- One shaft carries a pump impeller, a motor rotor and a fan. Datum: the shoulder behind the impeller; plus is toward the fan.
- Impeller: bore 18, hub from -34 to 0, 6 × 6 × 25 key centred at -16.5, M16 nut and 3 mm washer in front, 40 N m.
- Water seal: 24 mm, 0 to 25. Slinger: same diameter, 42 to 45.
- Lip seal: 35 mm, 47.5 to 54.5.
- Bearings: 35 mm bore at 57 to 78, held both ways; 30 mm bore at 337 to 353.
- Rotor core: bore 38, 126 to 306, shrunk on. It has only 7 mm of sheet inside its bars, so the shaft must carry magnetic flux.
- Fan: 25 mm bore with a flat 11 from the axis, 364 to 388, held by a circlip.
- A screwdriver must be able to turn the fan end.
- Loads: 27 N m at 2,860 rpm; 400 N sideways at -24.
- Wet with clean water at the front. 5,000 a year.

The front end is wet and the middle must be magnetic, so I choose ferritic stainless steel 430, turned from bar and ground on the seats.

Diameters rise from both ends to a 45 mm collar between front bearing and rotor. Impeller, slinger, bearings, rotor and fan slide on from their own ends, and each stops on a shoulder. The rotor's seat is 38.07, for a 0.07 shrink fit. Bearing seats are 0.01 over size. Longer lead-ins stand where the seals are pushed on.

The nut can pull with about 12.5 kN. In the 13 mm thread relief, the thinnest section, that is 94 N/mm². The 24 mm length bends by 400 × 69³ / (3 × 200,000 × 16,300) = 0.013 mm under the side load.

Circlip grooves hold the front bearing and the fan. The flat drives the fan, and a slot 1.6 wide and 3 deep in the tail takes the screwdriver.

The model, in CadQuery:

```python
"""Shaft."""

import cadquery as cq

CASING_BACK = 82
HUB_L = 34
HUB_BORE = 18
KEY_W = 6
KEY_L = 25
KEY_IN_SHAFT = 3.5
KEY_Z = -16.5
SEAL_D = 24
SEAL_HEAD_L = 25
SEAT_L = 8
POCKET_Z = -7
BRACKET_L = 50
FRAME_L = 252
SPIGOT_L = 5
FRONT_BEARING, REAR_BEARING = (35, 80, 21), (30, 62, 16)  # 6307 and 6206
FRONT_SEAT_Z = 17
STACK_L = 180
ROTOR_SHRINK = 0.07
ROTOR_BORE = 38
FAN_HUB_L = 24
FAN_SEAT = 25
FAN_FLAT = 11
NUT_D = 16
THREAD_L = 28
TAIL_SLOT_W, TAIL_SLOT_DEPTH = 1.6, 3
BRACKET_Z = CASING_BACK
FRAME_Z = BRACKET_Z + BRACKET_L
SHIELD_Z = FRAME_Z + FRAME_L
HUB_Z = CASING_BACK + POCKET_Z - SEAT_L - SEAL_HEAD_L
SLINGER_Z = 84
SLINGER_T = 3
FRONT_BEARING_Z = BRACKET_Z + FRONT_SEAT_Z
STACK_Z = FRAME_Z + (FRAME_L - STACK_L) / 2
REAR_BEARING_Z = SHIELD_Z - SPIGOT_L
FAN_Z = SHIELD_Z + 22
SHAFT_NOSE = 2 - HUB_L - THREAD_L
SHAFT_STEPS = [(NUT_D, 2 - HUB_L), (HUB_BORE - 0.02, 0), (SEAL_D, SLINGER_Z + SLINGER_T - HUB_Z),
               (FRONT_BEARING[0] + 0.01, FRONT_BEARING_Z + FRONT_BEARING[2] - HUB_Z), (45, STACK_Z - HUB_Z),
               (ROTOR_BORE + ROTOR_SHRINK, STACK_Z + STACK_L - HUB_Z), (36, REAR_BEARING_Z - HUB_Z),
               (REAR_BEARING[0] + 0.01, FAN_Z - HUB_Z), (FAN_SEAT, FAN_Z + FAN_HUB_L + 5 - HUB_Z)]
SHAFT_LEADS = {2: (0.7, 2), 3: (1.2, 2.5)}  # steps that a seal is pushed onto: depth and length of the lead-in
SHAFT_GROOVES = [(13, -2 - HUB_L, 4), (33, FRONT_BEARING_Z - HUB_Z - 1.6, 1.6), (23.9, FAN_Z + FAN_HUB_L - HUB_Z, 1.3), (HUB_BORE - 0.6, -2, 2)]


def revolved(*corners):
    """The solid of an outline of (radius, z) about z."""
    return cq.Workplane("XZ").polyline(corners).close().revolve(360, (0, 0, 0), (0, 1, 0))


def ring(inner, outer, z0, z1):
    return revolved((inner, z0), (outer, z0), (outer, z1), (inner, z1))


def shaft_profile():
    """(radius, z) from the nose to the tail, with a chamfer on each step."""
    points = [(NUT_D / 2 - 1.5, SHAFT_NOSE), (NUT_D / 2, SHAFT_NOSE + 1.5)]
    for k, ((d, z), (after, _)) in enumerate(zip(SHAFT_STEPS, SHAFT_STEPS[1:]), 1):
        depth, length = SHAFT_LEADS.get(k, (0.5, 1))
        rising = [(d / 2, z), (after / 2 - depth, z), (after / 2, z + length)]
        falling = [(d / 2, z - 1), (d / 2 - 0.5, z), (after / 2, z)]
        points += rising if after > d else falling
    d, z = SHAFT_STEPS[-1]
    return points + [(d / 2, z - 1), (d / 2 - 1, z)]


shaft = revolved((0, SHAFT_NOSE), *shaft_profile(), (0, SHAFT_STEPS[-1][1]))
for d, z, width in SHAFT_GROOVES:
    shaft = shaft.cut(ring(d / 2, 30, z, z + width))

keyway = (
    cq.Workplane("YZ", origin=(HUB_BORE / 2 - KEY_IN_SHAFT, 0, KEY_Z))
    .slot2D(KEY_L, KEY_W, 90)
    .extrude(KEY_W)
)
# flat that drives the fan
fan_flat = (
    cq.Workplane("XY", origin=(FAN_FLAT, 0, FAN_Z - HUB_Z))
    .box(5, FAN_SEAT, 40, centered=(False, True, False))
)
# a screwdriver here frees a rotor that has stuck
tail_slot = (
    cq.Workplane("XY", origin=(0, 0, SHAFT_STEPS[-1][1] - TAIL_SLOT_DEPTH))
    .box(TAIL_SLOT_W, FAN_SEAT + 1, TAIL_SLOT_DEPTH, centered=(True, True, False))
)

result = shaft.cut(keyway).cut(fan_flat).cut(tail_slot)
```
